Power modules for an underwater vehicle are mounted on one carrier, wired on the bench, then lowered into a sealed aluminium box. Design the carrier. It must pass about 100 W of heat to the box's flat floor and earth the modules.

The room is 284 × 170 mm, corner radius 12 mm. From its middle, in mm:

- M4 threads in the floor: (±47, 6), (±126, 6)
- earth screw in the floor, with two cable lugs: (-59, 6)

M3 fixings, with at least 3 mm of thread engaged:

- converter, 160 × 72 mm: (-56 ±75, -42 ±26)
- servo drives: (-90 ±41, 48), (90 ±41, 48)
- contactor: (-21 ±15, 22)
- fuse block: (21 ±15, 22)
- main fuse: (-94 ±22, 6)
- resistor: (±33, 62)
- leak probe: (90, 6)
- circuit board: (84 ±47, -42 ±33)

The air inside is dry. Forty a year.

A flat plate lying on the box floor is the shortest way out for the heat. I use 4 mm aluminium 5052, laser-cut, then drilled and tapped. If 100 W all left under the converter, the plate itself would add only 100 × 0.004 / (138 × 0.0115) = 0.25 K; the contact faces matter more. A dry gap of 0.1 mm there would add 100 × 0.0001 / (0.026 × 0.0115) = 33 K, and four screws in one line cannot press the whole plate down. So thermal paste goes under the converter and under the plate. It stays bare, because an anodised skin would insulate the modules from earth. Its screws alone can't be trusted to carry the earth on to the anodised box, as the skin may reach into the threads. A short 2.5 mm² lead therefore joins the plate to the earth screw, from a lug under the head of the screw at (-47, 6) to a third lug on the earth screw, fanned out beside the other two; that bond is to be tested. The model still lacks both the thermal paste and this lead with its lugs.

At 280 × 166 mm with 12 mm corners it has 2 mm to spare on every side, so it can be lowered in fully wired.

The 4 mm thickness holds the 3 mm of thread that the M3 screws need. There are 21 such threads, which saves nuts underneath and keeps the back flat. Four 4.5 mm holes take the screws into the floor.

An opening of 12 × 22 mm lets the earth screw and its lugs sit directly on the box.

The model, in CadQuery:

```python
"""Tray."""

import cadquery as cq

BOX_R = 12
TRAY = (280, 166, 4)
TRAY_SCREWS = [(x, 6) for x in (-126, -47, 47, 126)]  # the one at -47 also holds the lug of the plate's earth lead
CONVERTER_AT = (-56, -42)
CONVERTER_HOLES = [(x, y) for x in (-75, 75) for y in (-26, 26)]
SERVOS_AT = [(-90, 48), (90, 48)]
SERVO_HOLES = [(-41, 0), (41, 0)]
CONTACTOR_AT = (-21, 22)
SMALL_HOLES = [(-15, 0), (15, 0)]
FUSES_AT = (21, 22)
MAIN_FUSE_AT = (-94, 6)
MAIN_FUSE_HOLES = [(-22, 0), (22, 0)]
BOX_EARTH = (-59, 6)
EARTH_OPENING = (12, 22, 5)
RESISTOR_AT = (0, 62)
RESISTOR_HOLES = [(-33, 0), (33, 0)]
PROBE_AT = (96, 6)
BOARD_AT = (84, -42)
BOARD_HOLES = [(x, y) for x in (-47, 47) for y in (-33, 33)]
CLEAR = {3: 3.4, 4: 4.5, 5: 5.5, 6: 6.6, 8: 9, 10: 11}  # clearance holes, ISO 273


def shifted(spots, at):
    return [(at[0] + x, at[1] + y) for x, y in spots]


MODULE_SCREWS = (shifted(CONVERTER_HOLES, CONVERTER_AT) + [spot for at in SERVOS_AT for spot in shifted(SERVO_HOLES, at)] + shifted(SMALL_HOLES, CONTACTOR_AT)
                 + shifted(SMALL_HOLES, FUSES_AT) + shifted(MAIN_FUSE_HOLES, MAIN_FUSE_AT) + shifted(RESISTOR_HOLES, RESISTOR_AT) + shifted([(-6, 0)], PROBE_AT))
BOARD_POSTS = shifted(BOARD_HOLES, BOARD_AT)

earth_opening = (
    cq.Workplane("XY")
    .moveTo(*BOX_EARTH)
    .rect(*EARTH_OPENING[:2])
    .extrude(TRAY[2])
    .edges("|Z")
    .fillet(EARTH_OPENING[2])
)

tray = (
    cq.Workplane("XY")
    .rect(*TRAY[:2])
    .extrude(TRAY[2])
    .edges("|Z")
    .fillet(BOX_R)
    .faces(">Z")
    .workplane(origin=(0, 0, 0))
    .pushPoints(TRAY_SCREWS)
    .hole(CLEAR[4])
    .faces(">Z")
    .workplane(origin=(0, 0, 0))
    .pushPoints(MODULE_SCREWS + BOARD_POSTS)
    .hole(3)
    .cut(earth_opening)
)

result = tray
```
